Main shell of a diver's camera case, 100,000 a year: 3 bar of seawater outside, camera visible inside. Datum: x back from the mount's bolt; from the camera's middle, y toward its side keys and z up, mm.

- Camera: 59×41, face x -12.9; 20 mm lens at y -14.5, z 5.5.
- Door: lands on 70×52 at x 10.3; lip seal 67.2×49.2 free, folded a quarter; 2 mm hinge pin there, z -29.6, door lugs outside y ±21.
- Window: 29 across, inner face x -18.9, over a 2.3 seal; eight 1.7 screws at ±14.5/±8.5 and ±8.5/±14.5 from the lens.
- 3 mm plungers with 10 mm heads, 3×1.5 O-rings, 7 mm washers, 6 mm E-clips inside: side x 2.6, z ±5.85; top x -1, y 17.5; front y 19, z 9.
- Latch: 17.2 wide at y -6, 2 mm pin at x 5, z 30.6; 60 N; catch locks at x -10.2, z 29.9.
- Mount: three 3 mm fingers, 3.15 slots, M5 at x 0, z -32.8; 13 N.

Clear polycarbonate, injection moulded, gives sight of the camera and toughness in one piece. The walls are 2.5 mm. The core forms room and mouth, so no parting line crosses the door's seal; slides form the buttons, lugs and fingers.

The mouth is 48.4 mm high with a 25 degree lead-in that opens wider than the free lip. Ribs near the corners hold the camera with 0.3 mm a side and leave the walls room to bow.

Each O-ring sits in a 5.5 mm gland: (1.5 - 1.25) / 1.5 = 17% squeeze. Clip seats are sunk into the wall, and slotted rings guard the buttons. The front button's clip pocket ends at y 25.9, just short of the camera's rest rib, which starts at y 26. The clip, slid aside to go in, reaches 25.7; with the 0.5 mm of room that it has elsewhere, the pocket would run to y 26.2, 0.2 mm under the rib, and the core would catch there.

The window seal's groove is 1.3 deep, which squeezes the seal to 1.8 mm. Its inner wall stops 0.1 mm short of the glass and carries it at depth.

The two mount fingers have rounded roots and a floor thickened by 0.7 mm, against side knocks. A post on the roof has a square ledge for the latch's catch.

The part in FreeCAD (millimetres):

```python
"""Body."""

import FreeCAD as App
import Part
from FreeCAD import Vector
from math import acos, atan2, cos, degrees, hypot, pi, radians, sin, sqrt, tan

SIDES = (-1, 1)
wall, taper = 2.5, 1
fine_taper, floor_round = 0.6, 0.7
case_z = 48.5
front_x = -16.4
ramp_x = 2.8
collar_x = 5.7
shoulder_x = 6.3
rim_x = 10.3
collar_h, collar_r, tub_h, mouth_h = 52, 7, 49.5, 48.4
collar_w, lead_in, lead_angle = 70, 0.75, 25  # the lead-in opens wider than the gasket's lip
front_round = 2.8
ramp_round = 3
ramp_angle = 25
plinth_round = 1.3
floor_x, room_h = front_x + wall, tub_h - 2 * wall
camera_w, camera_h, camera_play = 59, 41, 0.3  # the play at the rests
rib_t, rib_z = 1.4, 18.2
rib_angle = 20  # leads the camera in
rib_y, rest_h, rest_l, room_round = 25.7, 1, 3.5, 1.3  # near the corners, so that the walls have room to bow at 30 m
sole_w, sole_t = 34, 0.7  # thickens the floor over the mount's fingers
hinge = (rim_x, -29.6)
knuckle_r = 2.4
body_knuckle_y = 16.7
body_knuckle_w = 8
lens = (-14.5, 5.5)
plinth_x, screw_x = -18.4, -15
port_d = 23
glass_lift = 0.5
seat_gap = 0.1
seat_d = 25.6
seal_groove_d, seal_groove_deep, ear_pocket_d = 30.6, 1.3, 6
screw_out, screw_aside = 14.5, 8.5
screw_hole = 2
screw_counterbore = 3.5
screw_places = [(a * screw_out, b * screw_aside)[::way] for way in SIDES for a in SIDES for b in SIDES]
side_button_x, side_button_pitch = 2.6, 11.7
top_button, front_button = (-1, 17.5), (19, 9)
guard_d = 12.8
guard_bore = 10.5
guard_blend = 0.9
guard_round = 0.4
drain_w = 1.2
stem_bore, gland_d, gland_z, gland_lead, washer_z, well_z, guard_h = 3.2, 5.5, 1, 0.5, 2.8, 3.2, 8.4
clip_d = 6
clip_slide, clip_room, clip_sink, front_sink = 3.7, 7, 0.6, 0.9
front_room = 10.4  # the front clip's pocket ends short of the camera's rest rib, so that the core draws
washer_seat_d = 7.15
cap_pin = (-8.8, 29.7)
latch_y = -6
cap_w = 32
link_pin = (5, 30.6)
link_w = 25.2
latch_lug_w, latch_lug_pitch, latch_lug_foot, stop_size = 3.7, 21.4, 8, (1.5, 4)
nib_w = 1
catch_play = 0.2
keeper_x, keeper_l, keeper_t, keeper_top = -10.2, 2.9, 3, 31.8
pin_free = 2.2
pin_shift = 0.08  # the latch's pins are fast in the link, which thrusts them against one side of their holes
pivot_z, finger_r, finger_t, finger_slot, finger_hole = 15.7, 7.5, 3, 3.15, 5.2
finger_pitch = finger_t + finger_slot
finger_root = (7.8, -9.8)
finger_round, finger_toe = 1.1, 2.8  # spread a side knock over the floor


def outline(high):
    """Width, height and corner radius of an outline that runs parallel to the collar."""
    inset = (collar_h - high) / 2
    return collar_w - 2 * inset, high, collar_r - inset


def lean(length, angle=taper):
    return length * tan(radians(angle))


def across(x, at=(0, 0), way=1):
    """The plane across the lens axis at x that looks back (1) or forward (-1)."""
    turn = App.Rotation(Vector(0, way, 0), Vector(0, 0, 1), Vector(way, 0, 0), "ZXY")
    return App.Placement(Vector(x, *at), turn)


def along_y(centre, y, way=1):
    turn = App.Rotation(Vector(1, 0, 0), Vector(0, 0, -way), Vector(0, way, 0), "ZXY")
    return App.Placement(Vector(centre[0], y, centre[1]), turn)


def placed(shape, plane):
    shape = shape.copy()
    shape.Placement = plane
    return shape


def prism(plane, points, length, angle=taper, radius=0, corners=()):
    """Raises a polygon from a plane, with draft."""
    base = rounded(points, radius, corners)
    top = rounded(points, radius, corners, lean(length, angle), length)
    return placed(Part.makeLoft([base, top], True, True), plane)


def rectangle(width, height):
    x, y = width / 2, height / 2
    return [(-x, -y), (x, -y), (x, y), (-x, y)]


def block(x0, x1, size, at=(0, 0), angle=taper):
    """A rounded block along x that narrows from x0 to x1."""
    width, height, radius = size
    base = rectangle(width, height)
    return prism(across(x0, at, 1 if x1 > x0 else -1), base, abs(x1 - x0), angle, radius, base)


def rounded(points, radius, corners, inset=0, height=0):
    """An anticlockwise polygon with the given corners rounded, whose sides are then moved in by the inset."""
    inward = []
    for (x0, y0), (x1, y1) in zip(points, points[1:] + points[:1]):
        inward.append(Vector(y0 - y1, x1 - x0, 0).normalize())
    bends = []
    for i, point in enumerate(points):
        before, after = inward[i - 1], inward[i]
        corner = Vector(point[0], point[1], height)
        mitre = (before + after) * (1 / (1 + before.dot(after)))
        if point in corners:
            way = 1 if before.cross(after).z > 0 else -1  # -1 at a hollow corner
            centre, reach = corner + mitre * (way * radius), way * radius - inset
            angles = [atan2(-way * n.y, -way * n.x) for n in (before, after)][::way]
            arc = Part.ArcOfCircle(Part.Circle(centre, Vector(0, 0, 1), abs(reach)), *angles)
            bends.append((centre - before * reach, centre - after * reach, [arc.toShape()]))
        else:
            sharp = corner + mitre * inset
            bends.append((sharp, sharp, []))
    edges = []
    for (_, start, arc), (end, _, _) in zip(bends, bends[1:] + bends[:1]):
        edges += arc + [Part.LineSegment(start, end).toShape()]
    return Part.Wire(edges)


def round_front(solid, radius):
    """Rounds the edges of the foremost face."""
    front = min(solid.Faces, key=lambda face: face.CenterOfMass.x)
    return solid.makeFillet(radius, front.Edges)


def plate(profile, y, thick, centre, pull):
    """A slice of a profile bar, so thick at its centre, whose two faces have draft along the pull."""
    span = 20
    wide, narrow = thick / 2 + lean(span, fine_taper), thick / 2 - lean(span, fine_taper)
    side = Vector(0, 1, 0)
    normal = side.cross(pull)
    start = Vector(centre[0], y, centre[1]) - normal * span
    corners = [(-wide, -span), (wide, -span), (narrow, span), (-narrow, span), (-wide, -span)]
    wedge = Part.Face(Part.makePolygon([start + side * a + pull * b for a, b in corners])).extrude(normal * (2 * span))
    return profile.common(wedge)


def eye(centre, radius, *feet):
    """A bar along y: a round end with straight flanks down to its feet, which are given anticlockwise."""
    turns = []
    for foot, side in zip((feet[0], feet[-1]), SIDES):
        x, z = foot[0] - centre[0], foot[1] - centre[1]
        turns.append(atan2(z, x) + side * acos(radius / hypot(x, z)))
    first, last, top = [Vector(centre[0] + radius * cos(a), collar_w / 2, centre[1] + radius * sin(a))
                        for a in (*turns, sum(turns) / 2 + pi)]
    flanks = Part.makePolygon([first, *[Vector(x, collar_w / 2, z) for x, z in feet], last])
    profile = Part.Wire(flanks.Edges + [Part.Arc(last, top, first).toShape()])
    return Part.Face(profile).extrude(Vector(0, -collar_w, 0))


def add_rounded(body, part, radius):
    """Adds a part and rounds the edges where it meets the body."""

    def meets(edge):
        if edge.Degenerated:
            return False
        middle = Part.Vertex(edge.valueAt((edge.FirstParameter + edge.LastParameter) / 2))
        return all(middle.distToShape(shape)[0] < 0.01 for shape in (part, body))

    joined = body.fuse(part)
    return joined.makeFillet(radius, [edge for edge in joined.Edges if meets(edge)])


def cross_hole(centre, d, y=0, length=collar_w):
    return Part.makeCylinder(d / 2, length, Vector(centre[0], y - length / 2, centre[1]), Vector(0, 1, 0))


def eared(d, ear_d, deep):
    """A disc round the lens with an ear at each screw."""
    centre, back = Vector(plinth_x, *lens), Vector(1, 0, 0)
    disc = Part.makeCylinder(d / 2, deep, centre, back)
    # the seams of disc and ears are turned to where they overlap, clear of the rounded corners
    disc.rotate(centre, back, degrees(atan2(screw_aside, screw_out)))
    ears = []
    for y, z in screw_places:
        place = centre + Vector(0, y, z)
        ear = Part.makeCylinder(ear_d / 2, deep, place, back)
        ear.rotate(place, back, degrees(atan2(z, y)) + 90)
        ears.append(ear)
    disc = disc.fuse(ears).removeSplitter()

    def corner(edge):
        middle = edge.BoundBox.Center - centre
        return edge.BoundBox.XLength > deep / 2 and abs(hypot(middle.y, middle.z) - d / 2) < 0.01

    return disc.makeFillet(0.8, [edge for edge in disc.Edges if corner(edge)])


pivot = (0, pivot_z - case_z)
lug_hole = (link_pin[0] - pin_shift, link_pin[1])
side_seat = outline(room_h)[0] / 2 + clip_sink - lean(shoulder_x - side_button_x + clip_d / 2)
top_seat = room_h / 2 + clip_sink - lean(shoulder_x - top_button[0] + clip_d / 2)
front_seat = floor_x - front_sink
buttons = {
    "up button": along_y((side_button_x, side_button_pitch / 2), side_seat),
    "down button": along_y((side_button_x, -side_button_pitch / 2), side_seat),
    "shutter button": App.Placement(Vector(*top_button, top_seat), App.Rotation()),
    "power button": across(front_seat, front_button, -1),
}


def button_guard():
    r, skin = guard_d / 2, wall - clip_sink
    foot, blend = Vector(r + guard_blend, 0, skin - 0.4), Vector(r + 0.1, 0, skin + guard_blend)
    chord = blend - foot
    sag = 2 * guard_blend - sqrt((2 * guard_blend) ** 2 - (chord.Length / 2) ** 2)
    hollow = (foot + blend) * 0.5 + Vector(-chord.z, 0, chord.x).normalize() * sag
    sides = Part.makePolygon([
        blend, Vector(r, 0, guard_h), Vector(0, 0, guard_h), Vector(0, 0, skin / 3), Vector(foot.x, 0, skin / 3), foot,
    ])
    profile = Part.Wire(sides.Edges + [Part.Arc(foot, hollow, blend).toShape()])
    solid = Part.Face(profile).revolve(Vector(0, 0, 0), Vector(0, 0, 1), 360)
    top = max(solid.Faces, key=lambda face: face.CenterOfMass.z)
    return solid.makeFillet(guard_round, top.Edges)


def button_bore():
    """Stem bore, O-ring gland with its lead-in, the washer's seat, the well for spring and head, and the slot that drains its floor."""
    gland, washer, well = gland_d / 2, washer_seat_d / 2, guard_bore / 2
    points = [
        (0, -gland_z), (stem_bore / 2, -gland_z), (stem_bore / 2, gland_z), (gland, gland_z), (gland, washer_z - gland_lead),
        (gland + lean(gland_lead, 30), washer_z), (washer, washer_z), (washer, well_z),
        (well - lean(guard_h - well_z, fine_taper), well_z), (well, guard_h), (0, guard_h), (0, -gland_z),
    ]
    profile = Part.Face(Part.makePolygon([Vector(x, 0, z) for x, z in points]))
    bore = profile.revolve(Vector(0, 0, 0), Vector(0, 0, 1), 360)
    down = App.Placement(Vector(0, 0, guard_h), App.Rotation(Vector(1, 0, 0), 180))
    drain = prism(down, rectangle(drain_w, guard_d + 1), guard_h - well_z)
    return bore.fuse(drain)


def camera_room():
    """The inside of the tub with the recesses for the buttons' clips, less the sole and the ramped ribs that locate the camera."""
    room_w, channel = outline(room_h)[0], (clip_room, clip_room, clip_sink)
    slide, inward = clip_slide + clip_room / 2, clip_room / 2 - clip_sink
    ribs = block(floor_x, shoulder_x, (sole_w, 2 * (sole_t + lean(shoulder_x - floor_x)), sole_t), (0, -room_h / 2))
    for side in SIDES:
        ribs = ribs.fuse(block(floor_x, shoulder_x, (collar_w, rib_t, 0.3), (0, side * rib_z), fine_taper))
        ribs = ribs.fuse(block(floor_x, shoulder_x, (rib_t, collar_h, 0.3), (side * rib_y, 0), fine_taper))
    spread = lean(shoulder_x - floor_x - rest_h, fine_taper)
    play = camera_play + spread
    ribs = (
        ribs
        .cut(block(shoulder_x, floor_x + rest_h, (camera_w + 2 * play, camera_h + 2 * play, 1 + spread), angle=fine_taper))
        .cut(block(shoulder_x, shoulder_x - 4, (room_w + 0.2, room_h + 0.2, 2), angle=rib_angle))
        .cut(block(floor_x + rest_h, floor_x, (camera_w - 2 * rest_l, camera_h + camera_play, 0.3)))
    )
    room = round_front(block(shoulder_x, floor_x, outline(room_h)), room_round)
    for side in SIDES:
        room = room.fuse(
            block(shoulder_x, side_button_x - slide, channel, (room_w / 2 - inward, side * side_button_pitch / 2)))
    return (
        room
        .fuse(block(shoulder_x, top_button[0] - slide, channel, (top_button[1], room_h / 2 - inward)))
        .fuse(block(floor_x, front_seat, (front_room, clip_room, clip_d / 2),
                    (front_button[0] + (front_room - clip_room) / 2, front_button[1])))
        .cut(ribs)
    )


def keeper():
    """The post, flared at its foot, whose square ledge holds the link's catch down; its ramp pushes the catch aside as the latch shuts."""
    foot, ledge, face = tub_h / 2 - 0.5, cap_pin[1] + catch_play, nib_w + catch_play
    back, nose, flare_z, top = face + keeper_t, keeper_x - keeper_l, foot + 0.7, keeper_top + 1
    stem = [(-face, flare_z), (1.2 - face, foot), (-back - 1.5, foot), (-back - 0.3, flare_z), (-back, keeper_top),
            (-face - 0.8, keeper_top), (-face, keeper_top - 0.8)]
    head = [(-face - 1.8, ledge), (-face - 1.8, keeper_top), (-face - 0.2, keeper_top),
            (-catch_play, ledge + 0.3), (-catch_play, ledge)]
    side = [(nose - 1.8, foot), (keeper_x, foot), (keeper_x - lean(top - foot), top), (nose, top), (nose, flare_z)]
    front = across(keeper_x + 0.5, (latch_y, 0), -1)
    return (
        prism(front, stem[::-1], 2 * keeper_l, fine_taper, floor_round, [stem[0], stem[3], stem[4]])
        .fuse(prism(front, head[::-1], 2 * keeper_l, fine_taper, floor_round, [head[2]]))
        .common(prism(along_y((0, 0), cap_w, -1), side, 2 * cap_w, 0, finger_round, [side[4]]))
    )


guard, bore, room, post = button_guard(), button_bore(), camera_room(), keeper()
plinth_w, in_wall, in_collar = tub_h - 2 * lens[1], tub_h / 2 - 0.5, collar_h / 2 - 1
ramp_h, inset = collar_h - 2 * lean(rim_x - collar_x), lean(shoulder_x - floor_x - 1) + 0.05
toe = (finger_root[1] - finger_toe, -in_wall), (finger_root[1] + 0.5, -in_wall - finger_toe)
finger = eye(pivot, finger_r, (finger_root[0], -in_wall), *toe)
knuckle = eye(hinge, knuckle_r, (rim_x, -collar_h / 2), (rim_x, -in_collar), (shoulder_x, -in_collar))
latch_lug = eye(link_pin, knuckle_r, *[(link_pin[0] + side * latch_lug_foot / 2, in_wall) for side in SIDES])

# tub, collar with its ramp, and the lens plinth, which is flush with roof and side
body = (
    round_front(block(shoulder_x, front_x, outline(tub_h)), front_round)
    .fuse(block(rim_x, collar_x, outline(collar_h)))
    .fuse(block(collar_x, ramp_x, outline(ramp_h), angle=ramp_angle))
)
ramp_edges = [e for e in body.Edges if e.BoundBox.XLength < 0.1 and ramp_x < e.BoundBox.Center.x < shoulder_x]
body = body.makeFillet(ramp_round, ramp_edges)
plinth = block(floor_x + 1, plinth_x, (plinth_w - 2 * inset, plinth_w - 2 * inset, outline(tub_h)[2] - inset), lens)
body = add_rounded(body, plinth, plinth_round)

# mount fingers with round roots, hinge knuckles, latch lugs, the link's stops and keeper, button guards
for side in SIDES:
    body = add_rounded(body, plate(finger, side * finger_pitch / 2, finger_t, pivot, Vector(0, 0, -1)), finger_round)
    body = body.fuse(plate(knuckle, side * body_knuckle_y, body_knuckle_w, hinge, Vector(-1, 0, 0)))
    lug = plate(latch_lug, latch_y + side * latch_lug_pitch / 2, latch_lug_w, link_pin, Vector(0, 0, 1))
    body = add_rounded(body, lug, floor_round)
for side in SIDES:
    place = App.Placement(Vector(cap_pin[0], latch_y + side * latch_lug_pitch / 2, in_wall), App.Rotation())
    body = body.fuse(prism(place, rectangle(*stop_size), cap_pin[1] - knuckle_r - in_wall))
body = body.fuse(post)
for place in buttons.values():
    body = body.fuse(placed(guard, place))
for place in buttons.values():
    body = body.cut(placed(bore, place))

# camera room, and the mouth that the gasket seals in
body = (
    body
    .cut(room)
    .cut(block(rim_x, shoulder_x, outline(mouth_h)))
    .cut(block(rim_x, rim_x - 2, outline(mouth_h + 2 * lead_in), angle=lead_angle))
)

# lens port: the seal's groove, whose inner wall rises as the seat that bears the glass at depth
forward = Vector(-1, 0, 0)
seat_h = seal_groove_deep + glass_lift - seat_gap
inside = Vector(floor_x + room_round, *lens)
body = (
    body
    .cut(eared(seal_groove_d, ear_pocket_d, seal_groove_deep))
    .fuse(Part.makeCylinder(seat_d / 2, seat_h, Vector(plinth_x + seal_groove_deep, *lens), forward))
    .cut(Part.makeCylinder(port_d / 2, 3 * wall, inside, forward))
)
for y, z in screw_places:
    place = inside + Vector(0, y, z)
    body = body.cut(Part.makeCylinder(screw_hole / 2, 3 * wall, place, forward))
    body = body.cut(Part.makeCylinder(screw_counterbore / 2, floor_x + room_round - screw_x, place, forward))
body = (
    body
    .cut(cross_hole(pivot, finger_hole))
    .cut(cross_hole(hinge, pin_free))
    .cut(cross_hole(lug_hole, pin_free, latch_y, link_w + 1))
)

result = body.removeSplitter()
Part.show(result)
```
